Closing the underside of a mini servo, this cover meets a middle case of 32.4 × 16.8 mm with 1.2 mm walls at a seam 5.4 mm above the underside, and is held by four 1.6 mm screws from below, at ±14.4 and ±6.6 mm from the centre, with heads 3 mm across and 1.3 mm high. It keeps a 13.8 mm wide circuit board from dropping, whose lower face is 1.4 mm up, whose corners are cut out beyond 11.6 mm along and 3.8 mm across, and whose eight solder joints reach down to 1.0 mm at (-8.7, ±4.4), (10, 0), (10, ±2.2), (5.5, 4.6), (7.7, 4.6) and (9.9, 4.6) mm from the centre, with x toward the lead and z up, while four tongues of the middle case press on the board from above, at 10.6 to 12.65 mm along and 6.2 to 7.15 mm across. At one end the lead's rubber neck, 5.6 mm wide and 3.4 mm high when free, passes through both cases from 3.4 to 6.4 mm up; it has a flange of 7 × 4.4 mm inside the wall and may be tugged with 20 N; the air is damp, and 20,000 are made yearly.

Ledges, screw seats and a notch in one thin shell call for moulding, and 20,000 a year pay for the tool. Glass-filled nylon is stiff enough for 1.2 mm walls and a 1 mm floor. The mould parts at the seam, and the sides have 2° of draft, so no slide is needed.

Four ledges stop at 1.35 mm, 0.05 mm under the board, so the tongues can't clamp it hard. The walls and screw bosses leave the tongues 0.05 mm of play, which locates the cover. Under the solder joints the floor is sunk by 0.2 mm, so their ends clear it by that much.

The screw heads sit in recesses 1.1 mm deep that run out to the corners, under bosses that rise 4.3 mm to the seam. Pads round the bosses' feet, 2.0 mm up, keep 0.9 mm of nylon round the recesses' edges, and the board's cut-outs clear them by 0.2 mm. The heads are 1.3 mm high, so their domes stand 0.2 mm proud. The notch is open at the seam, and the rubber neck is simply laid in. The closing seam squeezes it by 0.4 mm, and its flange carries a tug of 20 N to the walls on about 14 mm², or 1.5 MPa, which is little for this nylon. The rubber is the weak side: the flange laps the walls by only 0.7 mm, and at 0.9 mm thick it is sheared round the neck at 20 N / 15.5 mm², or 1.3 MPa, under which soft rubber gives so much that it may fold and slip through the notch. So the 20 N are still unproven: pull the lead of the first closed cases with that force before the rubber is settled, and take a harder grade and pull again if the flange slips.

The model, in build123d:

```python
"""Bottom cover."""

import math
from collections import namedtuple
from functools import cache
from build123d import *

CASE_L = 32.4
CASE_W = 16.8
CASE_R = 1.2
CASE_EDGE = 0.3
DRAFT = 0.6
COVER_DRAFT = 2
SEAM_Z = 5.4
DECK_Z = 18
WALL, FLOOR, RIB, INNER_R = 1.2, 1, 0.9, 0.3
SHELL_PLAY = 0.05
SCREW_X = 14.4
SCREW_Y = 6.6
HEAD_RECESS_D, HEAD_RECESS = 3.3, 1.1
SCREW_CLEAR = 1.75
BOSS_R = 1.7
TONGUE_X, TONGUE_Y = 10.6, 6.2  # tongues locate the cover and seat the board
Mesh = namedtuple("Mesh", "module pinion wheel centres face angle shift backlash")  # shift: the pinion's, in modules
MESH_1 = Mesh(0.3, 7, 41, 7.2, 0.8, 25, 0.35, 0.05)  # motor to first gear
MESH_4 = Mesh(0.55, 8, 25, 9.2, 4.8, 22.5, 0.25, 0.02)  # third to output
OUT_X = 7.7
MID_X = OUT_X - MESH_4.centres
MOTOR_X = MID_X - MESH_1.centres  # the motor's axis
MOTOR_L = 15
MOTOR_Z = DECK_Z - 0.8  # the motor's front face
MOTOR_TAG_Y = 4.4
POT_LEG_Y = 4.6
BOARD_T = 0.8
BOARD_Z = MOTOR_Z - MOTOR_L  # its upper face, which carries the parts
PAD_PITCH = 2.2
LEAD_PAD_X = 10
SOLDER_RELIEF_D, SOLDER_RELIEF = 2.6, 0.2  # recesses in the cover under the joints
MOTOR_PADS = [(MOTOR_X, side * MOTOR_TAG_Y) for side in (-1, 1)]
LEAD_PADS = [(LEAD_PAD_X, k * PAD_PITCH) for k in (-1, 0, 1)]
POT_PADS = [(OUT_X + k * PAD_PITCH, POT_LEG_Y) for k in (-1, 0, 1)]
LEAD_Z = 4.9
BOOT_NECK = (5.6, 3)
DOWN = (Align.CENTER, Align.CENTER, Align.MAX)
CORNERS = [(sx, sy) for sx in (-1, 1) for sy in (-1, 1)]
SCREWS = [(sx * SCREW_X, sy * SCREW_Y) for sx, sy in CORNERS]


def level(z, x=0, y=0):
    return Plane(origin=(x, y, z))


def lean(height, angle=DRAFT):
    """How far a wall with that draft moves in over that height."""
    return height * math.tan(math.radians(angle))


def edges_at(part, z):
    return [e for e in part.edges() if all(abs((e @ t).Z - z) < 1e-3 for t in (0, 0.5, 1))]


def drafted(outline, z0, z1, angle=DRAFT):
    """An outline extruded from z0 to z1, narrowing by its draft on the way."""
    way = (0, 0, math.copysign(1, z1 - z0))
    with BuildPart() as prism:
        extrude(level(z0) * outline, abs(z1 - z0), dir=way)
        draft([f for f in prism.faces() if abs(f.normal_at().Z) < 0.5], Plane((0, 0, z0), z_dir=way), angle)
    return prism.part


def case_outline():
    with BuildSketch() as outline:
        RectangleRounded(CASE_L, CASE_W, CASE_R)
    return outline.sketch


def corner_blocks(grow=0):
    """The four screw bosses, each run out into its corner."""
    side = 4 * BOSS_R + 2 * grow
    with BuildSketch() as blocks:
        with GridLocations(2 * (SCREW_X + BOSS_R), 2 * (SCREW_Y + BOSS_R), 2, 2):
            RectangleRounded(side, side, BOSS_R + grow)
    return blocks.sketch


def room_outline(inset=0):
    """The inside of a shell, between its walls and its screw bosses."""
    with BuildSketch() as room:
        Rectangle(CASE_L - 2 * (WALL + inset), CASE_W - 2 * (WALL + inset))
        add(corner_blocks(), mode=Mode.SUBTRACT)
    return room.sketch


def tongue_outline(x1, y1):
    with BuildSketch() as tongues:
        with GridLocations(TONGUE_X + x1, TONGUE_Y + y1, 2, 2):
            Rectangle(x1 - TONGUE_X, y1 - TONGUE_Y)
    return tongues.sketch


def lead_notch():
    """The way for the strain relief through the lower seam."""
    with BuildPart() as notch:
        with Locations((CASE_L / 2 - WALL / 2, 0, LEAD_Z)):
            Box(2 * WALL, *BOOT_NECK)
    return notch.part


@cache
def bottom_cover_room():
    """The room for the board, with ledges that keep it from dropping and pads round the feet of the screw bosses."""
    with BuildPart() as room:
        add(drafted(room_outline(), SEAM_Z, FLOOR, COVER_DRAFT))
        extrude(level(FLOOR) * corner_blocks(RIB), HEAD_RECESS + RIB - FLOOR, mode=Mode.SUBTRACT)
        fillet(edges_at(room, FLOOR), INNER_R)
        extrude(level(FLOOR) * tongue_outline(SCREW_X, CASE_W / 2), BOARD_Z - BOARD_T - SHELL_PLAY - FLOOR, mode=Mode.SUBTRACT)
        with Locations(level(FLOOR)), Locations(MOTOR_PADS + LEAD_PADS + POT_PADS):
            Cylinder(SOLDER_RELIEF_D / 2, SOLDER_RELIEF, align=DOWN)
        with Locations(level(SEAM_Z)), Locations(SCREWS):
            Cone(SCREW_CLEAR / 2, SCREW_CLEAR / 2 + lean(SEAM_Z - HEAD_RECESS), SEAM_Z - HEAD_RECESS, align=DOWN)
    return room.part


with BuildPart() as cover:
    add(drafted(case_outline(), SEAM_Z, 0, COVER_DRAFT))
    fillet(edges_at(cover, 0), CASE_EDGE)
    with BuildSketch():
        for sx, sy in CORNERS:  # recesses for the screw heads, open to the corners
            SlotCenterPoint((sx * (SCREW_X + BOSS_R), sy * (SCREW_Y + BOSS_R)), (sx * SCREW_X, sy * SCREW_Y), HEAD_RECESS_D)
    extrude(amount=HEAD_RECESS, mode=Mode.SUBTRACT)
    add(bottom_cover_room(), mode=Mode.SUBTRACT)
    add(lead_notch(), mode=Mode.SUBTRACT)

result = cover.part
```
